Door for a splashed indoor cabinet (IP54), 400 x 600 mm in front. Positions are x/y from the door's middle, seen from the front; depths count from its outer face.

- Foam frame inside, 374 x 578 outside, 4.0 mm thick when shut against a lip at depth 5.5. A body flange surrounds the lip at depth 21.5.
- Hinge axis at x = 189.4, depth 11.3; opens 110 degrees. Two leaves, 30 high from y = 215 and -215, have their flat faces at x = 194.5.
- Controller case 217 x 158 at 0/174, with 7.4 mm clamp bosses at ±114/±43 from its middle, ribbed to the case; its seal is 237 x 167 inside.
- Lock housings, M19 with 16 mm upright flats, at -155/±231.
- Warning sign: three 2 mm rivets on a 97 mm circle round 0/-165.
- Stay rail at y = -254 to -270, pulling 320 N.
- Studs: M4 at ±140/38, M6 at 140/-130 and 100/-32.

No panel press. 3,000 yearly.

I make the door from 1.5 mm DC01, laser cut, with four flanges bent on a brake, then powder coated. It measures 392 x 596 mm, inside the cabinet's outline on every side.

The flanges are 14 mm deep. They reach 8.5 mm past the face of the sealing lip, so splashes must turn a corner before they meet the foam, and the right one backs the hinge leaves. The corners close to 0.2 mm. The bends are 2.5 mm in outside radius; at 110 degrees the rounded front edge passes the body's flange with about 0.8 mm to spare.

The controller's cut-out is 218 x 159, 0.5 mm clear all round, with notches 8.5 mm high for the clamp bosses and their ribs. Four 4.5 mm holes beside it lie inside the controller's seal. The lock holes are 19.4 mm with flats 16.4 apart, which stop the housings from turning with the key. Three 2.2 mm holes take the sign's rivets.

The model, in CadQuery:

```python
"""Door."""

import cadquery as cq

DOOR_W, DOOR_H, DOOR_D, DOOR_T, DOOR_R = 392, 596, 14, 1.5, 1
LOCKS = [(-155, 231), (-155, -231)]
LOCK_HEAD = 23
LOCK_D = 19
LOCK_FLATS = 16
SIGN_Y = -165
CORNER = DOOR_T + DOOR_R
CONTROL_Y = 174
CUTOUT = (218, 159)
CLAMPS = (228, 86)
SPARE_HOLES = (229, 128)


def folded(plane, span, length):
    """Bent sheet with a flange down each side."""
    x = span / 2
    return (
        cq.Workplane(plane)
        .moveTo(-x, -DOOR_D)
        .lineTo(-x, -CORNER)
        .tangentArcPoint((-x + CORNER, 0), relative=False)
        .lineTo(x - CORNER, 0)
        .tangentArcPoint((x, -CORNER), relative=False)
        .lineTo(x, -DOOR_D)
        .lineTo(x - DOOR_T, -DOOR_D)
        .lineTo(x - DOOR_T, -CORNER)
        .tangentArcPoint((x - CORNER, -DOOR_T), relative=False)
        .lineTo(-x + CORNER, -DOOR_T)
        .tangentArcPoint((-x + DOOR_T, -CORNER), relative=False)
        .lineTo(-x + DOOR_T, -DOOR_D)
        .close()
        .extrude(length / 2, both=True)
    )


flat_w, flat_h = DOOR_W - 2 * CORNER, DOOR_H - 2 * CORNER
door = folded("XZ", DOOR_W, flat_h).union(folded("YZ", DOOR_H, flat_w))

# the flanges close the corners to 0.2
flanges = (
    cq.Workplane("XY", origin=(0, 0, -DOOR_D))
    .rarray(1, DOOR_H - DOOR_T, 1, 2)
    .rect(DOOR_W, DOOR_T)
    .extrude(DOOR_D - CORNER)
    .rarray(DOOR_W - DOOR_T, 1, 2, 1)
    .rect(DOOR_T, DOOR_H - 2 * (DOOR_T + 0.2))
    .extrude(DOOR_D - CORNER)
)
door = door.union(flanges)

control = (
    cq.Workplane("XY", origin=(0, CONTROL_Y, 0))
    .rect(*CUTOUT)
    .extrude(-DOOR_T)
    .rarray(1, CLAMPS[1], 1, 2)
    .slot2D(CLAMPS[0] + 8.5, 8.5)
    .extrude(-DOOR_T)
    .rarray(*SPARE_HOLES, 2, 2)
    .circle(4.5 / 2)
    .extrude(-DOOR_T)
)
locks = (
    cq.Workplane("XY")
    .pushPoints(LOCKS)
    .circle(LOCK_D / 2 + 0.2)
    .extrude(-DOOR_T)
    .intersect(
        cq.Workplane("XY")
        .pushPoints(LOCKS)
        .rect(LOCK_FLATS + 0.4, LOCK_HEAD)
        .extrude(-DOOR_T)
    )
)
rivets = (
    cq.Workplane("XY", origin=(0, SIGN_Y, 0))
    .polarArray(48.5, 90, 360, 3)
    .circle(2.2 / 2)
    .extrude(-DOOR_T)
)

result = door.cut(control).cut(locks).cut(rivets)
```
